- Presses a power cable's jacket into a moulded bed under the cable cap of a motor.
- Datum: the tops of the bed's two posts, which are level. They reach from 4.6 to 11.4 mm on each side of the cable's axis and are 7.2 wide along it.
- One M3 screw goes down through each post, 7.6 mm from that axis.
- The jacket, 9 mm thick, stands above the posts until it is pressed level with them. It then pushes back with about 100 N, enough at a friction of 0.5 to resist a 100 N pull.
- Overhead: the cap's ceiling is 4.25 mm above the posts, and the screw heads take 2.4 of that.
- No edge may cut the jacket.
- Enclosed and dry, about 100 °C. 30,000 a year.

Only 1.85 mm is left for this part under the screw heads, so it is steel and not plastic. At 1.5 mm it keeps 0.35 free under the ceiling.

As a beam on the two screws with the jacket's push at its middle, it sees 100 N × 15.2 / 4 = 380 N mm. A section of 7.5 × 1.5 mm then carries 135 MPa, just under the 140 MPa that I allow for DC01. The ends, clamped between screw heads and posts, lower that in practice.

The outline, 23.2 × 7.5 mm with 1 mm corners, covers both posts. Two 3.4 mm holes take the screws. A flat bar needs no bending: it is pierced and blanked in a two-station die. Tumbling takes off the burr that would cut the jacket, and zinc keeps it from rusting.

The part in build123d (millimetres):

```python
"""Cable clamp. Two screws draw it down on the jacket, which it then holds against pull, push and twist.

z = 0 is the tops of the bed's posts, x = 0 the cable's axis, and y runs along the cable from the front of the cable cap.
"""

from build123d import *

M3_HOLE = 3.4
CLAMP = (23.2, 7.5)
CLAMP_Y = 12.2
CLAMP_SCREW_X = 7.6
CLAMP_T = 1.5
CLAMP_SPOTS = [(side * CLAMP_SCREW_X, CLAMP_Y) for side in (-1, 1)]


def clamp_holes():
    with BuildSketch() as holes:
        with Locations(*CLAMP_SPOTS):
            Circle(M3_HOLE / 2)
    return holes.sketch


with BuildPart() as bar:
    with BuildSketch():
        with Locations((0, CLAMP_Y)):
            RectangleRounded(*CLAMP, 1)
        add(clamp_holes(), mode=Mode.SUBTRACT)
    extrude(amount=CLAMP_T)

result = bar.part
```
